The first reduction in a cart's gearbox needs its large wheel. It runs in oil at 365 rpm, in both directions.

Positions along the shaft are from the end bearing's face.
- Driven by a pinion of module 2, 18 teeth, 20°, spanning 4 to 28 mm; shaft distance 92 mm.
- Shaft seat 28 mm r6 (0.028 to 0.041 mm over size), with an 8 x 7 x 18 mm key and a shoulder at 26 mm. A spacer will fill the gap to the bearing.
- A parallel shaft, 31 mm thick, runs 94 mm away. A 158 mm wheel on it begins at 32 mm.
- Torque: 42 N·m steady, 84 N·m at starts and stops, reversing.
- 100 a year.

At 92 mm between shafts, module 2 leaves 92 - 18 = 74 teeth. The tips then reach 76 mm and pass the neighbouring shaft by 2.5 mm.

The face is 20 mm wide, from the shoulder back to 6 mm. The pinion overlaps it by 2 mm on each side, so small errors along the shaft don't narrow the contact, and 6 mm of air remain to the next wheel.

At 84 N·m the tooth force is 84 / 0.074 = 1.14 kN. The contact pressure is about 475 x √(1140 / (20 x 36) x 1.24) = 665 MPa, high for soft or merely tempered teeth. The gear is therefore 16MnCr5, hobbed and case-hardened.

A plain disc without a web is turned from bar, which suits 100 a year. The bore is broached for the key and ground after hardening, to a tight fit that helps the key when torque reverses.

The part in build123d (millimetres):

```python
"""First gear. z = 0 is its face toward the end bearing, at 6 mm in the brief; z = 20 lies against the shoulder."""

import math
from build123d import *

STAGES = [(2, 18, 74), (2, 17, 77), (3, 17, 52)]  # module, pinion, wheel; from the motor on
BACKLASH = 0.08  # a gear
FIRST_GEAR = (-57, -37)  # its faces, from the gearbox's split, 63 from the end bearing's face; only the width is used here
FAST_SEAT = 28
FAST_KEY = (8, 7, 18)
KEY_DEPTH = {5: 3, 8: 4, 10: 5, 14: 5.5}  # in the shaft, by the key's width, DIN 6885


def half_section(points):
    """A turned outline of (radius, z) points, to revolve about Z."""
    with BuildSketch(Plane.XZ) as section:
        with BuildLine():
            Polyline(*points, close=True)
        make_face()
    return section.sketch


def hub_keyway(key, bore):
    """How far a hub's keyway reaches from the axis, DIN 6885."""
    return bore / 2 - KEY_DEPTH[key[0]] + key[1] + 0.3


def tooth_outline(module, teeth, z):
    """Involute spur teeth of 20 degrees, one centred on +X."""
    pitch = module * teeth / 2
    base, tip, root = pitch * math.cos(math.radians(20)), pitch + module, pitch - 1.25 * module
    involute = lambda r: math.tan(a := math.acos(min(base / r, 1))) - a
    half = lambda r: (math.pi * module / 2 - BACKLASH) / (2 * pitch) + involute(pitch) - involute(r)
    foot = max(base, root)
    radii = [foot + (tip - foot) * (k / 4) ** 1.5 for k in range(5)]
    at = lambda r, a: Vector(r * math.cos(a), r * math.sin(a), z)
    edges = []
    for k in range(teeth):
        a, b = (2 * math.pi * j / teeth for j in (k, k + 1))
        edges += [Edge.make_spline([at(r, a + side * half(r)) for r in radii]) for side in (-1, 1)]
        edges.append(Edge.make_three_point_arc(at(tip, a - half(tip)), at(tip, a), at(tip, a + half(tip))))
        edges.append(Edge.make_three_point_arc(at(root, a + half(foot)), at(root, (a + b) / 2), at(root, b - half(foot))))
        if foot > root:
            edges += [Edge.make_line(at(root, a + side * half(foot)), at(foot, a + side * half(foot))) for side in (-1, 1)]
    return Face(Wire(edges))


module = STAGES[0][0]
teeth = STAGES[0][2]
span = FIRST_GEAR
bore = FAST_SEAT
key = FAST_KEY

width = span[1] - span[0]
with BuildPart() as wheel:
    extrude(tooth_outline(module, teeth, 0), amount=width, dir=(0, 0, 1))
    r = bore / 2
    revolve(half_section([(0, 0), (r + 0.5, 0), (r, 0.5), (r, width - 0.5), (r + 0.5, width), (0, width)]), mode=Mode.SUBTRACT)
    Box(hub_keyway(key, bore), key[0], width, align=(Align.MIN, Align.CENTER, Align.MIN), mode=Mode.SUBTRACT)

result = wheel.part
```
